- The fixed pin on which a gearbox's reverse idler turns.
- Datum: the face of the bracket that holds the pin; x away from the bracket, toward the idler.
- Bracket: 15.9 mm thick, hole reamed to 20 mm. The pin must stay tight in it with no nut behind.
- Idler: bore 28 mm, 18.5 mm long. It must be kept from sliding off, with about 0.6 mm of end play.
- Beyond the idler, a sliding gear's tips pass 33 mm from the pin's axis.
- Load: 1.9 kN across the pin in reverse, at x 11.
- The idler turns whenever the machine drives, at up to 2,030 rpm, mostly unloaded. It runs below the oil level.
- 300 a year.

Strength is not the issue: 1.9 kN at 11 mm bends the 20 mm seat with 21,000 / 785 = 27 MPa. Wear is. The gear runs straight on the pin at up to 3 m/s, so the journal must be hard and smooth.

The pin is turned from 42CrMo4, and its journal is induction hardened and ground to 27.93 mm. That leaves 0.07 mm for the oil film in the 28 mm bore. The load spreads over 28 x 18.5 mm, only 3.7 MPa.

Three steps do all the work. A 36 mm head, 5 mm thick, keeps the idler on and stays 15 mm inside the passing gear's tips. The journal is 19.1 mm long, which gives the 0.6 mm of end play. Its far shoulder stops against the bracket, and sets that play when the pin is pressed home. The seat is 20.06 mm, a press fit in the reamed hole, and ends just inside the bracket's back face.

The part in build123d (millimetres):

```python
"""Reverse pin. The idler runs on it, so its journal is induction hardened and ground.

z starts at the head's outer face and runs toward the bracket, whose face (x = 0 in the brief) lies at z = 24.1.
"""

from build123d import *

LEAD_IN = 0.5
REVERSE_HUB = 2.5
REVERSE_PIN_STEPS = [(36, 5), (27.93, 21.6 + REVERSE_HUB), (20.06, 37 + REVERSE_HUB)], []


def corners(outside, inside=()):
    """The half section (radius, z) of a stepped round piece, with a lead-in on every outer corner."""
    def stairs(steps):
        return [(d / 2, z) for (d, end), start in zip(steps, [0, *[z for _, z in steps]]) for z in (start, end)]
    length = outside[-1][1]
    floor = inside[-1][1] if inside else 0
    sharp = stairs(outside) + ([(0, length), (0, floor)] if floor < length else []) + stairs(inside)[::-1]
    points = []
    for a, b, c in zip(sharp[-1:] + sharp, sharp, sharp[1:] + sharp[:1]):
        before, after = Vector(b) - Vector(a), Vector(c) - Vector(b)
        if b[0] and before.cross(after).Z > 0 and min(before.length, after.length) > 2 * LEAD_IN:
            points += [(p.X, p.Y) for p in (Vector(b) - before.normalized() * LEAD_IN, Vector(b) + after.normalized() * LEAD_IN)]
        else:
            points.append(b)
    return points


def half_section(points):
    with BuildSketch(Plane.XZ) as section:
        Polygon(*points, align=None)
    return section.sketch


steps = REVERSE_PIN_STEPS

with BuildPart() as blank:
    revolve(half_section(corners(*steps)), Axis.Z)

result = blank.part
```
